A dividing head has an index plate with 24 notches, and a sprung plunger drops into them. For work with six sides we need a part beside the plate that lets the plunger into every fourth notch only and carries it over the rest. The plate alone must locate the plunger.

The plate is 176 mm across. Its notches are 11 mm wide at the rim, 10 mm deep and taper 10° a side. The plunger's nose fits them, stops 4 mm short of their bottom, spans plate and mask, and presses inward with about 200 N while it rides over.

Your part lies on the plate's flat back, in a gap of 2.1 mm before the cover. The spindle's tail, 92 mm across, passes through. Two 8 mm dowels stand on a 112 mm circle, at 90° to one of the open notches. The housing's recess is 184 mm across.

Users change it by hand, and it gets oily. Quantity: 600 a year.

The rim is 177.5 mm across, so it stands 0.75 mm above the plate's. The nose therefore rides on the mask and passes over the shut notches.

Six openings follow the notches' shape but are 1 mm wider on each side. The dowel holes are 8.4 mm, which lets the mask shift by up to about 0.4 mm at the openings. It still can't touch the seated nose, so its own accuracy doesn't matter and only the plate locates. The loose holes also let the user change it without tools for the dowels.

That makes a flat laser-cut part good enough, with no grinding. Spring steel sheet is already hard when bought, so the rim resists the nose's 200 N without a heat treatment that could warp it. At 2 mm it fills the 2.1 mm gap but stays free. The 92.4 mm bore clears the spindle's tail. It is blackened.

Edges left as the laser cuts them would be sharp enough to cut the user's fingers, and a burr of over 0.1 mm would jam the mask in the gap. So before blackening it is deburred and brushed on both sides, until every edge is broken by 0.2 to 0.3 mm. That leaves the nose at least 1.4 mm of the rim's thickness to ride on.

CAD program (FreeCAD, mm):

```python
"""Mask 6. Its rim stands above the master plate's and carries the plunger over the shut notches."""

from math import cos, radians, sin, tan

import FreeCAD as App
import Part
from FreeCAD import Vector

SLIP = 0.2
TAIL_D = 92
PLATE_D = 176
PLATE_PCD = 112
DOWEL_D = 8
DOWEL_ANGLE = 90
NOTCH_W = 11
NOTCH_DEPTH = 10
NOTCH_ROUND = 2.7
WEDGE = 10
FITTED_MASK = 6
MASK_D = 177.5
MASK_T = 2
MASK_WIDER = 2


def slope(angle):
    return tan(radians(angle))


def notch_width(radius):
    return NOTCH_W - 2 * (PLATE_D / 2 - radius) * slope(WEDGE)


def notch(extra=0):
    """A tapered notch in the rim, on +x."""
    root, mouth = PLATE_D / 2 - NOTCH_DEPTH, PLATE_D / 2 + NOTCH_DEPTH
    points = [Vector(r, side * (notch_width(r) + extra) / 2, 0) for r, side in ((root, 1), (root, -1), (mouth, -1), (mouth, 1))]
    gap = Part.Face(Part.makePolygon(points + points[:1])).extrude(Vector(0, 0, MASK_T))
    corners = [
        e for e in gap.Edges
        if abs(e.CenterOfMass.z - MASK_T / 2) < 0.01 and e.CenterOfMass.x < root + 0.01
    ]
    return gap.makeFillet(NOTCH_ROUND, corners)


divisions = FITTED_MASK

gap = notch(MASK_WIDER)
cuts = [Part.makeCylinder(TAIL_D / 2 + SLIP, MASK_T)]
for i in range(divisions):
    cuts.append(gap.rotated(Vector(0, 0, 0), Vector(0, 0, 1), i * 360 / divisions))
for angle in (DOWEL_ANGLE, DOWEL_ANGLE + 180):
    centre = Vector(cos(radians(angle)), sin(radians(angle)), 0) * (PLATE_PCD / 2)
    cuts.append(Part.makeCylinder(DOWEL_D / 2 + SLIP, MASK_T, centre))

# Edges are drawn sharp; before blackening they are deburred and broken by 0.2 to 0.3 mm
mask = Part.makeCylinder(MASK_D / 2, MASK_T).cut(cuts)

result = mask
Part.show(result)
```
